In a handbag nothing may press the button of a small pump bottle, so a cover goes over it that the user pulls off with 5 to 20 N. It lands on a shoulder of 19.4 mm diameter, the datum for heights, from which a collar rises 8 mm and is 16.8 mm across at its top, with a bead of 0.5 mm section radius that reaches 17.2 mm across at 2.9 mm. Inside it must clear a button up to 15 mm across and 21.5 mm high, whose 3 mm wide spout reaches 8 mm from the axis and 21.9 mm up, while the carton leaves 35 mm above the shoulder; 2,000,000 are needed each year.

A cup that snaps on and off at every use needs a tough, springy plastic, so this is PP, tinted smoke and translucent.

Three pips, each 10 degrees wide, reach in to 16.95 mm and lie under the bead, with 0.13 mm of catch a side. They bend the cup locally; a full ring would have to stretch and would pull off much harder. The estimate is 6 to 16 N, to be tested. The low ring between them, 17.45 mm across, clears the bead.

The bore is 16.9 mm at the collar's top, so 0.1 mm of play steadies the cup. It stays wide enough above for the spout.

At 24.8 mm high, with walls of about 0.7 to 0.95 mm, the roof clears the spout by about 1.5 mm. The outside tapers from 19.1 to 18.1 mm for the draw. A dimple in the domed top sinks the gate.

CAD program (FreeCAD, mm):

```python
"""Overcap."""

from math import radians, sin, tan

import FreeCAD as App
import Part
from FreeCAD import Vector

DRAFT, FINE_DRAFT = (2 * tan(radians(angle)) for angle in (0.8, 0.55))  # change of diameter for each mm along the draw; fine on guides
WALL = 0.75
COLLAR_D = 16.8
COLLAR_H = 8
BEAD_Z = 2.9
BEAD_R = 0.5
CAP_D, CAP_TOP_D, CAP_H, CAP_DOME, CAP_EDGE_R, CAP_CROWN_R = 19.1, 18.1, 24.8, 0.8, 1.3, 30
DIMPLE_D, DIMPLE_H, RING_D, RING_Z = 3, 0.6, 17.45, 2.1
CAP_MOUTH, CAP_BORE = 17.7, COLLAR_D + 0.1  # the bore steadies the cap on the collar's top
PIPS, PIP_D, PIP_ARC = 3, 16.95, 10  # pull off the collar's bead at about 12 N


def turned(*corners, arc=360):
    """Revolves an outline about Z. A corner is (diameter, z), or (diameter, z, radius) if it is rounded."""
    # The outline stands on +Y, so that the seams fall under a pip; its first corner is always sharp
    points = [Vector(0, d / 2, z) for d, z, *_ in corners]
    edges = []
    last = points[0]
    for before, point, after, (_, _, *radius) in zip(points, points[1:], points[2:] + points[:1], corners[1:]):
        if radius:
            r = radius[0]
            back = (before - point).normalize()
            ahead = (after - point).normalize()
            half = back.getAngle(ahead) / 2
            start = point + back * (r / tan(half))
            end = point + ahead * (r / tan(half))
            middle = point + (back + ahead).normalize() * (r / sin(half) - r)
            edges.append(Part.LineSegment(last, start).toShape())
            edges.append(Part.Arc(start, middle, end).toShape())
            last = end
        else:
            edges.append(Part.LineSegment(last, point).toShape())
            last = point
    edges.append(Part.LineSegment(last, points[0]).toShape())
    return Part.Face(Part.Wire(edges)).revolve(Vector(0, 0, 0), Vector(0, 0, 1), arc)


edge, floor = CAP_H - CAP_DOME, CAP_H - DIMPLE_H
mid_wall = CAP_D - WALL

# Domed cup
overcap = turned((0, 0), (CAP_D, 0), (CAP_TOP_D, edge, CAP_EDGE_R), (CAP_TOP_D / 2, CAP_H, CAP_CROWN_R), (0, CAP_H))

# Mouth, wide over the bead, and the bore that fits the collar's top
overcap = overcap.cut(
    turned((0, 0), (CAP_MOUTH, 0), (CAP_MOUTH - DRAFT * BEAD_Z, BEAD_Z + BEAD_R), (CAP_BORE, COLLAR_H - 1),
           (CAP_BORE - FINE_DRAFT * (edge - COLLAR_H), edge - WALL, CAP_EDGE_R - WALL), (CAP_TOP_D / 2, CAP_H - WALL, CAP_CROWN_R),
           (0, CAP_H - WALL))
)

# Dimple that sinks the gate
overcap = overcap.fuse(turned((0, floor - WALL), (DIMPLE_D, floor - WALL, WALL), (DIMPLE_D + 2, floor), (0, floor)))
overcap = overcap.cut(turned((0, floor), (DIMPLE_D - DIMPLE_H, floor, 0.4), (DIMPLE_D, CAP_H), (0, CAP_H)))

# Low ring, which clears the collar's bead
overcap = overcap.fuse(
    turned((mid_wall, RING_Z - 0.6), (RING_D, RING_Z - 0.1), (RING_D, RING_Z + 0.1), (mid_wall, RING_Z + 0.6))
)

# Pips on the ring, whose flanks lie under the bead when the rim is on the shoulder
pip = turned((mid_wall, RING_Z - 1.8), (PIP_D, RING_Z - 0.1), (PIP_D, BEAD_Z - 0.4), (mid_wall, BEAD_Z + 1), arc=PIP_ARC)
for i in range(PIPS):
    overcap = overcap.fuse(pip.rotated(Vector(0, 0, 0), Vector(0, 0, 1), i * 360 / PIPS - PIP_ARC / 2))

result = overcap
Part.show(result)
```
